- Corrects the aim of a positioner's drive. The drive is screwed to a welded column that is never machined after welding, yet its axis must point at a bearing about 2.7 m away.
- The angle to be corrected is measured on each frame and differs every time.
- Column side: flat seat, 266 across, round a 196 opening.
- Drive side: flat face 262 across, with a centring step 195 across and 3 high that must end level with the column's seat.
- Eight M10 screws on a 240 circle pass through, the first at 22.5° from level.
- Carries 1.85 kN m peak torque by friction, up to 5.6 kN of weight and 2.7 kN m of tilt.
- Indoors; not taken apart in normal service. 200 a year, each set to its own frame.

Loose shims under some of the screws would leave the drive standing on a few spots. A full ring, ground as a wedge, bears all round and still tilts the axis. The leverage is large: 0.1 mm across 262 mm moves the aim by 0.1 / 262 × 2,700 = 1 mm at the far bearing, so grinding is the right accuracy and cutting alone is not.

The blank is S235, laser cut from 4 mm plate with a 196 mm bore, 262 mm outside and eight 11 mm holes. It is then ground on both faces, on a sine plate set to the measured angle, to a mean of 3 mm. That matches the drive's 3 mm step and leaves about 1 mm of plate to work with.

The ring fits its screws in eight turned positions, and in eight more with its faces swapped; half a turn out, it doubles the error that it should remove. So before grinding, the rim is engraved, 2 mm high and 0.3 mm deep, with an arrow at the top that points to the column, and beside it the frame's number. The marks lie 1 mm inside each face of the 4 mm plate, and grinding takes about 0.5 mm off each.

The bore clears the 195 mm step by 0.5 mm all round, so a tilted drive does not bind. The faces are oiled, not painted: paint would creep under the screws and spoil both friction and angle.

The model, in build123d:

```python
"""Fitting ring. Its axis is z, which points from the column to the drive; x is level. The column's seat lies at z = -45, the drive's flat face at z = -42."""

import math
from dataclasses import dataclass, replace
from build123d import *

SUBTRACT = Mode.SUBTRACT
PITCH = {3: 0.5, 4: 0.7, 5: 0.8, 6: 1, 8: 1.25, 10: 1.5, 12: 1.75, 16: 2}
CORE_HOLE = {3: 2.5, 4: 3.3, 5: 4.2, 6: 5, 8: 6.8, 10: 8.5, 12: 10.2, 16: 14}
CLEARANCE = {3: 3.4, 4: 4.5, 5: 5.5, 6: 6.6, 8: 9, 10: 11, 12: 13.5, 16: 17.5}
COUNTERBORE = {3: 6.5, 4: 8.5, 5: 9.5, 6: 11, 8: 14.5, 10: 17, 12: 20}
O_LEAD_IN = (1.1, 1.9)
FLIP = Rot(180, 0, 0)


def polar(radius, angle):
    return radius * math.cos(math.radians(angle)), radius * math.sin(math.radians(angle))


def ring(circle, angles, z=0):
    """Places on a circle of that diameter: a count, or a list of angles."""
    return [Pos(*polar(circle / 2, a), z) for a in (angles if isinstance(angles, list) else [360 * (k + 0.5) / angles for k in range(angles)])]


def rod(d, start, end, place=Location()):
    return Solid.make_cylinder(d / 2, abs(end - start), Plane(place * Pos(0, 0, min(start, end))))


@dataclass(frozen=True)
class Bolts:
    """A set of screws. A seat lies under a head, its z points out of the work; grip: from there to the thread."""
    m: int
    length: float
    grip: float
    seats: list

    def moved(self, place):
        return replace(self, seats=[place * s for s in self.seats])

    def flipped(self):
        return replace(self, seats=[s * FLIP for s in self.seats])

    @property
    def depth(self):
        return math.ceil(self.length - self.grip + 1.5 * PITCH[self.m])

    def clearance(self, sunk=0):
        return [rod(CLEARANCE[self.m], -self.grip, 0, s) for s in self.seats] + [rod(COUNTERBORE[self.m], 0, sunk, s) for s in self.seats if sunk]

    def tapped(self, through=0):
        end = -self.grip - (through or self.depth)
        return [rod(self.m, end, -self.grip, s) for s in self.seats] + [rod(CORE_HOLE[self.m], end - 3 * PITCH[self.m], end, s) for s in self.seats if not through]

    def threads(self, through=0):
        ends = [[(s * Pos(0, 0, -self.grip - z)).position for z in (0, through or self.depth)] for s in self.seats]
        return [{"male": False, "d": self.m, "pitch": PITCH[self.m], "from": a, "to": b} for a, b in ends]


MOTOR_SEAL = (3.2, 2.7)
FITTING_THICK, MOTOR_WAY_D = 3, 196
MOUNT_D = 262
MOUNT_RING = ([(MOTOR_WAY_D - 1, -45, FITTING_THICK - 45), (MOUNT_D, FITTING_THICK - 45, 0)],
              [(110 + MOTOR_SEAL[0], -45, MOTOR_SEAL[1] - 45), (110, MOTOR_SEAL[1] - 45, -28), (130, -28, -20), (180, -20, 0, O_LEAD_IN)])
MOUNT_BOLTS = Bolts(10, 55, 45, ring(240, 8))  # they straddle the top, clear of the weld along the upper edge of the column's face
# Engraved in the rim at the top (+y), the arrow points to the column: x and z from the rim's middle. The frame's number, which differs each time, goes beside it
ARROW, ARROW_DEEP = [(0, -1), (-1.2, 0), (-0.3, 0), (-0.3, 1), (0.3, 1), (0.3, 0), (1.2, 0)], 0.3

_, start, end = MOUNT_RING[0][0]
with BuildPart() as wedge:  # drawn parallel
    add(rod(MOUNT_D, start, end))
    add([rod(MOTOR_WAY_D, start, end), *MOUNT_BOLTS.clearance()], mode=SUBTRACT)
    arrow = Face(Wire.make_polygon([(x, MOUNT_D / 2 - ARROW_DEEP, (start + end) / 2 + z) for x, z in ARROW]))
    add(Solid.extrude(arrow, (0, 1, 0)), mode=SUBTRACT)

result = wedge.part
```
